Two upright members, 168 mm apart from middle to middle, hold a rover's rangefinder and cameras on a round aluminium bar, 40 mm across, that runs across the roof. From the bar's axis, the rangefinder's mounting face has its middle 222 mm ahead and 108 mm up, and looks 22° down; it is the front of a 6 mm plate that these members carry from behind. The cameras hang under a 3 mm plate that slopes down forward by 25°; the middle of its underside is 410 mm ahead and 100 mm down. The rangefinder weighs 4.5 kg and is 156 mm wide, 195 mm high and 155 mm deep, and the two cameras weigh 2.2 kg together. Plates and bar can be welded. The rover shakes over rough ice at −40 °C. Two members are needed a year.

Both viewing angles have to come out right without adjustment, so they are cut into the outline of one flat plate. The laser cuts 8 mm 6061 closely enough that the two mounting plates only need to be laid on its edges and welded.

A 40.4 mm hole slides over the bar. Being round, it leaves the member free to turn: until both members are welded to the bar, a jig must hold their camera edges at 25° to the level, with the bar as it stands on the roof, or both views are off by the same angle. From there the plate rises forward to a straight edge, 92 mm long, behind the rangefinder's plate. A second arm reaches forward and down to an edge 185 mm long on top of the camera plate. The long edge keeps that thin plate from flapping. The rangefinder's underside dips some 10 mm between the two lower arms, which stand 160 mm apart inside and so leave it 2 mm on each side.

The instruments' weight turns each member about the bar with about 11 N m: 4.5 kg at some 0.3 m and 2.2 kg at 0.41 m, halved. That is little for 8 mm plate, and leaves a margin for shaking. Three holes of 34, 42 and 48 mm lighten the upper arm.

The part in build123d (millimetres):

```python
"""Sensor cheek. -X is forward and Y is up; the bar's axis is at (-190, 1680)."""

from functools import cache
from build123d import *

NOSE_T = 6
BAR_Y = -190
BAR_Z = 1680
BAR_D = 40
PLATE8 = 8
LASER_AT = (-412, 1788)
LASER_TILT = 22
CAMERA_AT = (-600, 1580)
CAMERA_TILT = 25
X, Y, Z = Vector(1, 0, 0), Vector(0, 1, 0), Vector(0, 0, 1)


def facing(point, z_dir, x_dir=None):
    """A place at the point whose own z looks along z_dir."""
    z_dir = Vector(z_dir).normalized()
    return Location(Plane(point, x_dir or (Y if abs(z_dir.X) > 0.5 else X), z_dir))


def outline(corners, r=0):
    """A flat face through the corners (x, y) or (x, y, radius)."""
    with BuildSketch() as sketch:
        Polygon(*[c[:2] for c in corners], align=None)
        for c in corners:
            if radius := (c[2] if len(c) > 2 else r):
                fillet(sketch.vertices().sort_by_distance(Vector(c[:2]))[0], radius)
    face = sketch.face()
    return face if face.normal_at().Z > 0 else -face


TRAY_T = 3
LASER_SEAT = facing((0, *LASER_AT), (-Y).rotate(Axis.X, LASER_TILT), X)
CAMERA_SEAT = facing((0, *CAMERA_AT), Z.rotate(Axis.X, CAMERA_TILT), X)


@cache
def make_sensor_cheek():
    on = lambda seat, y, z: tuple((seat * Pos(0, y, z)).position)[1:]
    with BuildPart() as cheek:
        with BuildSketch():
            add(outline([(BAR_Y + 40, BAR_Z - 32, 28), (BAR_Y + 24, BAR_Z + 34, 28), (-385, 1856, 30), on(LASER_SEAT, 62, -NOSE_T), on(LASER_SEAT, -30, -NOSE_T), (-300, BAR_Z - 2, 12), (-480, 1668, 40),
                         on(CAMERA_SEAT, -60, 14), on(CAMERA_SEAT, -60, TRAY_T), on(CAMERA_SEAT, 125, TRAY_T)]))
            for y, z, r in ((BAR_Y, BAR_Z, BAR_D / 2 + 0.2), (-362, 1790, 24), (-318, 1750, 21), (-277, 1716, 17)):
                with Locations((y, z)):
                    Circle(r, mode=Mode.SUBTRACT)
        extrude(amount=PLATE8)
    return cheek.part


result = make_sensor_cheek()
```
